This block is the fixed half of a recirculating ball guide, and a slide table runs over it. Origin: block middle, at the height of the ball line.

- It sits on a flat body top, 7 mm below the ball line.
- 5 mm balls run in two rows, 20 mm either side. The table's walls are at 21 mm and its roof 7 mm up.
- End covers turn the balls through a 4 mm radius and send them back 12 mm from the middle. Each cover brings M3 screws at 3 up, ±7 across, and 3 mm pegs at 3 down, ±7 across.
- M8 screws come up from the body at -27.5, 0 and 27.5 along. 4 mm pins stand at (-22, -6) and (22, 6).
- An M6 deck screw with a 10 mm head must pass at +15.5.
- Length up to 68 mm.
- Stops cause 37 N m about the vertical and 19 N m of pitch; the load is 88 N.
- Grinding wheels have plain round edges.
- 1,500 a year.

The stop's 37 N m decides the length. At 67 mm the block holds 14 loaded balls a side, and the outermost squeezed ones take 37,400 × 32.8/5,780 = 212 N. A shorter row would load them more.

Balls need hard tracks, so the block is milled and drilled from 420 stainless, vacuum hardened, then ground on its foot and raceways. With round-edged wheels, each track is ground as four arcs. Two flanks at 45 degrees carry the ball, and root and lips stay clear. Cones at the ends lead balls in.

It is 38 mm wide, so the ball line lies 1 mm outside each flank, and 13.5 mm high, which leaves 0.5 mm under the table's roof. The 5.4 mm return holes are drilled from both ends to meet in the middle. An 11 mm hole passes the deck screw's head. The far-apart pins keep the block in line with the stroke.

CAD program (FreeCAD, mm):

```python
"""Guide block."""

import math
import FreeCAD as App
import Part
from FreeCAD import Vector

EDGE = 0.3  # broken edges
BODY_H = 33
MOUNT_X = (22, 72, 137)
MOUNT_SEAT_D = 11
BALL_D = 5
RACE_Y, RACE_Z = 40, 20  # the line of the loaded balls
RACE_CONTACT, RACE_PRELOAD = 45, 0.001  # four-point contact: each flank presses so far into the ball, at that angle
RACE_FLANK, RACE_LIP_EASE, RACE_ROOT_D = 20, 5, 4  # degrees that a flank spans and that a lip leans back; the root's diameter
RACE_GAP = 1  # from the ball line to the block's flank and to the table's wall
TURN_R, WAY_D, RACE_ENTRY_D = 4, 5.4, 5.6
RETURN_Z = RACE_Z - 2 * TURN_R
GUIDE_X, GUIDE_L, GUIDE_H, GUIDE_SCREW_PITCH = 121.5, 67, 13.5, 27.5
GUIDE_W = 2 * (RACE_Z - RACE_GAP)
GUIDE_FOOT = BODY_H - RACE_Y
GUIDE_PINS = ((-22, -6), (22, 6))  # (x, z) from the block's middle: far apart, they keep it parallel to the stroke
PIN_D, PIN_L = 4, 12  # ISO 8752 spring pins
PEG_D, PEG_L = 3, 2  # two pegs line a cover's turns up with the block's raceways
SIDES = (1, -1)
THREADS = {3: (0.5, 2.5), 8: (1.25, 6.8)}  # pitch, tap drill
DRILL_POINT = 140
FACING = {
    "+X": App.Rotation(Vector(0, 1, 0), 90),
    "-X": App.Rotation(Vector(0, 1, 0), -90),
    "-Y": App.Rotation(Vector(1, 0, 0), 90),
}

GUIDE_SCREW_X = [k * GUIDE_SCREW_PITCH for k in (-1, 0, 1)]
COVER_SCREWS = [(3, s * 7) for s in SIDES]
COVER_PEGS = [(-y, z) for y, z in COVER_SCREWS]


def turned(*profile):
    """The solid of a profile of (radius, z) about the z axis."""
    points = [Vector(r, 0, z) for r, z in profile]
    face = Part.Face(Part.makePolygon(points + points[:1]))
    return face.revolve(Vector(0, 0, 0), Vector(0, 0, 1), 360)


def holes(side, points, d, depth, tapped=0, through=False):
    """Like holes in the face that looks toward side. Depths count from that face and leave out the drill's point."""
    drill = THREADS[d][1] if tapped else d
    steps = [(d, tapped)] if tapped else []  # how deep the tap's tip goes; d is then the thread's major diameter
    steps += [(drill, depth)] if depth > tapped else []
    profile, top = [(0, 0), (d / 2 + EDGE, 0)], EDGE
    for step_d, step_depth in steps:
        profile += [(step_d / 2, -top), (step_d / 2, -step_depth)]
        top = step_depth
    if through:
        end_d = steps[-1][0]
        profile[-1:] = [(end_d / 2, EDGE - depth), (end_d / 2 + EDGE, -depth)]
    point = 0 if through else drill / 2 / math.tan(math.radians(DRILL_POINT / 2))
    hole = turned(*profile, (0, -depth - point))
    return [hole.transformed(App.Placement(Vector(*p), FACING[side]).toMatrix()) for p in points]


def raceway(s):
    """The raceway on side s: both lips, the flanks, the root. It sinks toward the middle plane."""
    r = BALL_D / 2 - RACE_PRELOAD
    inner, outer = (math.radians(RACE_CONTACT + k * RACE_FLANK / 2) for k in (-1, 1))
    eased = outer - math.radians(RACE_LIP_EASE)
    lip_sunk = r * (math.cos(outer) - math.cos(eased))
    lip_across = r * (math.sin(outer) - math.sin(eased))
    root_r = RACE_ROOT_D / 2
    root = r * math.cos(inner) - math.sqrt(root_r ** 2 - (r * math.sin(inner)) ** 2)
    root_end = math.asin(r * math.sin(inner) / root_r)
    # radius, depth of centre, height of centre from the ball line, start and end angle
    arcs = [
        (r, lip_sunk, lip_across, math.pi / 2, eased),
        (r, 0, 0, outer, inner),
        (root_r, root, 0, root_end, -root_end),
        (r, 0, 0, -inner, -outer),
        (r, lip_sunk, -lip_across, -eased, -math.pi / 2),
    ]
    edges = []
    for radius, sunk, across, start, end in arcs:
        points = [
            Vector(-GUIDE_L, across + radius * math.sin(a), s * (RACE_Z - sunk - radius * math.cos(a)))
            for a in (start, (start + end) / 2, end)
        ]
        edges.append(Part.Arc(*points).toShape())
        if len(edges) == 1:
            first = points[0]
    edges.append(Part.LineSegment(points[-1], first).toShape())
    return Part.Face(Part.Wire(edges)).extrude(Vector(2 * GUIDE_L, 0, 0))


def race_entries(d, slope):
    """A cone for each end of both raceways."""
    depth = d / 2 / math.tan(math.radians(slope))
    entry = Part.makeCone(0, d / 2, depth, Vector(0, 0, -depth))
    turn = App.Rotation(Vector(0, 0, 1), 90)
    return [
        entry.transformed(App.Placement(Vector(e * GUIDE_L / 2, 0, s * RACE_Z), FACING[side] * turn).toMatrix())
        for e, side in zip(SIDES, ("+X", "-X"))
        for s in SIDES
    ]


block = Part.makeBox(GUIDE_L, GUIDE_H, GUIDE_W, Vector(-GUIDE_L / 2, GUIDE_FOOT, -GUIDE_W / 2))
block = block.makeChamfer(EDGE, [e for e in block.Edges if e.BoundBox.YLength < 1])

tools = [raceway(s) for s in SIDES]
tools += race_entries(RACE_ENTRY_D, 45)
# guide screw threads
tools += holes("-Y", [(x, GUIDE_FOOT, 0) for x in GUIDE_SCREW_X], 8, GUIDE_H, tapped=GUIDE_H, through=True)
# access hole
tools += holes("-Y", [(MOUNT_X[2] - GUIDE_X, GUIDE_FOOT, 0)], MOUNT_SEAT_D, GUIDE_H, through=True)
# pin holes
tools += holes("-Y", [(x, GUIDE_FOOT, z) for x, z in GUIDE_PINS], PIN_D, PIN_L / 2 + 1)
# return holes
tools += holes("+X", [(GUIDE_L / 2, 0, s * RETURN_Z) for s in SIDES], WAY_D, GUIDE_L, through=True)
for e, side in zip(SIDES, ("+X", "-X")):
    # cover threads
    tools += holes(side, [(e * GUIDE_L / 2, y, z) for y, z in COVER_SCREWS], 3, 6.5, tapped=5)
    # peg holes
    tools += holes(side, [(e * GUIDE_L / 2, y, z) for y, z in COVER_PEGS], PEG_D, PEG_L + 1)

for tool in tools:
    block = block.cut(tool)

result = block.removeSplitter()
Part.show(result)
```
